A cryocooler takes 80 W from a panel at 77 K. This part carries that heat from the panel to the outside of the cooler's steel cylinder. Depths are from the panel's face.

The panel has twelve M3 screws on a 107 mm circle, every 30 degrees from 0, and six more every 60 degrees from 37.5 degrees. The cylinder and its end cap are 90 mm in diameter from 3 to 82 mm depth. At 82 mm a 92 mm ring stands out, 1 mm long, with a 3.5 mm cone behind it.

Inside the cylinder, cold helium sweeps the wall mainly between 24 and 69 mm, and starts as deep as 81 mm at one end of the stroke. Everything must pass through a 120 mm port. It sits in a vacuum of 10⁻⁸ mbar and is baked at 70 °C. We build 400 coolers a year, with one of these in each.

Heat enters at the panel and leaves along the cylinder, so the part is a sleeve with a rim. OFHC copper conducts about 0.5 W/mm K at 77 K. Its 4.95 mm wall has 1,478 mm² of section, so 80 W over a mean path of 46 mm costs 80 × 46 / (1,478 × 0.5) = 5 K.

The sleeve is 87 mm long and covers the gas even at its deepest. It is turned, then vacuum brazed with a gap of 0.05 mm a side. Two inner grooves, 2 mm wide, hold the brazing wire. A 92.5 mm recess, 5 mm deep, fits over the cylinder's ring, and its ledge sets the height in the furnace.

The 115 mm rim passes the port with 2.5 mm to spare all round. It is 6 mm thick, two diameters of M3 thread. The screw holes go right through outside the 100 mm sleeve, so no air stays trapped under a screw. The panel face is lapped for contact.

The model, in CadQuery:

```python
"""Cold station.

z runs from the sleeve's deep end, at 0, up to the panel's face, at 87, so depth is 87 - z.
COPPER_Z, CYLINDER_TOP and COLD_Z are heights in the whole cooler; only their differences count here.
"""

from math import cos, radians, sin
import cadquery as cq

EDGE_BREAK = 0.4  # on cut edges that a hand meets
CYLINDER_D = 90
COPPER_Z = 290
CYLINDER_TOP = 374
COLD_Z = 377
COPPER_D, RIM_D, RIM_T, RIM_PCD, RIM_MOUTH_D = 100, 115, 6, 107, 96
WELD_PLAY = 0.1
STOP_D = 92
STOP_DEPTH = 5
FILLER_D, FILLER_W, FILLER_ZS = 93.5, 2, (25, 55)  # grooves for brazing wire


def circle_of(d, count, start=0):
    return [(d / 2 * cos(a), d / 2 * sin(a)) for a in (radians(start + 360 * i / count) for i in range(count))]


RIM_HOLES = circle_of(RIM_PCD, 12) + circle_of(RIM_PCD, 6, 37.5)

length, seat = COLD_Z - COPPER_Z, CYLINDER_D + WELD_PLAY
stop = STOP_D + 0.5

profile = [
    (stop / 2 + EDGE_BREAK, 0),
    (COPPER_D / 2 - EDGE_BREAK, 0),
    (COPPER_D / 2, EDGE_BREAK),
    (COPPER_D / 2, length - RIM_T),
    (RIM_D / 2 - EDGE_BREAK, length - RIM_T),
    (RIM_D / 2, length - RIM_T + EDGE_BREAK),
    (RIM_D / 2, length - EDGE_BREAK),
    (RIM_D / 2 - EDGE_BREAK, length),
    (RIM_MOUTH_D / 2, length),
    (seat / 2, CYLINDER_TOP - COPPER_Z),
    (seat / 2, STOP_DEPTH),
    (stop / 2, STOP_DEPTH),
    (stop / 2, EDGE_BREAK),
]
body = cq.Workplane("XZ").polyline(profile).close().revolve(360, (0, 0, 0), (0, 1, 0))

for z in FILLER_ZS:
    body = body.cut(cq.Workplane("XY", origin=(0, 0, z)).circle(FILLER_D / 2).extrude(FILLER_W))

result = (
    body.copyWorkplane(cq.Workplane("XY", origin=(0, 0, length)))
    .pushPoints(RIM_HOLES)
    .cskHole(3, 3 + 2 * EDGE_BREAK, 90)  # M3, through so that they vent
)
```
